In an ultra-high-vacuum gate valve, this ring carries the user's flange joint at one end and the face that the gate seals on at the other; 300 are needed a year. Measured along the axis from the port face, it takes an ISO 3669 CF100 joint (152 mm outside, 16 × M8 on 130.3 mm, recess 120.6 mm, knife tip on 115.3 mm and 0.65 mm deep), joins leak-tight to a 3 mm 304L sheet whose outer face lies at 21.5 mm and whose hole is 120.2 mm, and meets a 3.5 mm O-ring on a 106.5 mm circle in a plane at 25 mm. The bore stays clear at 100 mm, the O-ring presses with about 1.1 kN, the valve is baked at 200 °C, and the sheet can be reached all round only from its inner side.

The hard part is keeping a flat seat next to a vacuum joint. 304L welds cleanly, so the ring is turned from it and has a 120 mm spigot, 3 mm long, that fills the sheet's hole and is welded from inside. A 122 mm neck gives the shoulder that sets the depth.

A groove 2 mm wide and 2 mm deep parts the seat from a 1.5 mm weld lip, so the weld heats and pulls the lip first. The seat runs out to 113 mm and stands 0.5 mm proud, so it can be lapped after welding without touching the bead. That leaves about 3 mm of flat on each side of the O-ring's circle.

The rim is 14 mm thick and the M8 holes go right through it, which leaves no blind threads to clean. The knife edge sits below the port face, where a knock is less likely to reach it.

CAD program (OpenSCAD, mm):

```openscad
// Seat flange.

$fn = 96;
FN_TURNED = 240;  // facets of the large turned faces
eps = 0.01;

BORE = 100;
WALL = 3;
CF_D = 152;
CF_T = 21.5;
CF_RIM = 14;
CF_NECK = 122;
CF_CIRCLE = 130.3;
CF_HOLES = 16;
CF_RECESS = 120.6;
CF_KNIFE = 115.3;
CF_TIP = 0.65;
CF_FLOOR = 1.2;
CF_FLANK = 20;
CF_KNIFE_FOOT = CF_KNIFE - 0.4;
CF_SINK = 8.8;
CF_HOLE = 8;  // M8
SEAT_D = 113;  // a groove parts the seat from its weld lip
SEAT_PROUD = 0.5;
WELD_LIP = 1.5;
LIP_DEPTH = 2;
SEAT_SPIGOT = [120, WALL];  // diameter, length
RIM_CHAMFER = 0.6;
BORE_CHAMFER = 0.3;

// Revolves a profile of [diameter, z] points.
module turned(profile) {
    rotate_extrude($fn = FN_TURNED)
        polygon([for (p = profile) [p[0] / 2, p[1]]]);
}

module countersunk_hole(d, sink_d, depth) {
    sink = (sink_d - d) / 2;  // 90 degree countersink
    rotate_extrude()
        polygon([
            [0, -depth - eps],
            [d / 2, -depth - eps],
            [d / 2, -sink],
            [sink_d / 2 + eps, eps],
            [0, eps]
        ]);
}

module make_flange(spigot, length, proud) {
    lip = -CF_T - length;
    toe = CF_KNIFE + 2 * (CF_FLOOR - CF_TIP) / tan(CF_FLANK);  // the flank meets the floor a cutter's width from the wall

    difference() {
        turned([
            // recess and knife edge
            [BORE, -CF_FLOOR],
            [CF_KNIFE_FOOT, -CF_FLOOR],
            [CF_KNIFE, -CF_TIP],
            [toe, -CF_FLOOR],
            [CF_RECESS, -CF_FLOOR],
            [CF_RECESS, 0],
            // rim
            [CF_D - 2 * RIM_CHAMFER, 0],
            [CF_D, -RIM_CHAMFER],
            [CF_D, -CF_RIM + RIM_CHAMFER],
            [CF_D - 2 * RIM_CHAMFER, -CF_RIM],
            // neck and spigot
            [CF_NECK, -CF_RIM],
            [CF_NECK, -CF_T],
            [spigot, -CF_T],
            [spigot, lip],
            // weld lip and groove
            [spigot - 2 * WELD_LIP, lip],
            [spigot - 2 * WELD_LIP, lip + LIP_DEPTH],
            [SEAT_D, lip + LIP_DEPTH],
            // seat
            [SEAT_D, lip - proud],
            [BORE + 2 * BORE_CHAMFER, lip - proud],
            [BORE, lip - proud + BORE_CHAMFER]
        ]);

        for (i = [0 : CF_HOLES - 1])
            rotate([0, 0, (i + 0.5) * 360 / CF_HOLES])
                translate([CF_CIRCLE / 2, 0, 0])
                    countersunk_hole(CF_HOLE, CF_SINK, CF_RIM);
    }
}

make_flange(SEAT_SPIGOT[0], SEAT_SPIGOT[1], SEAT_PROUD);
```
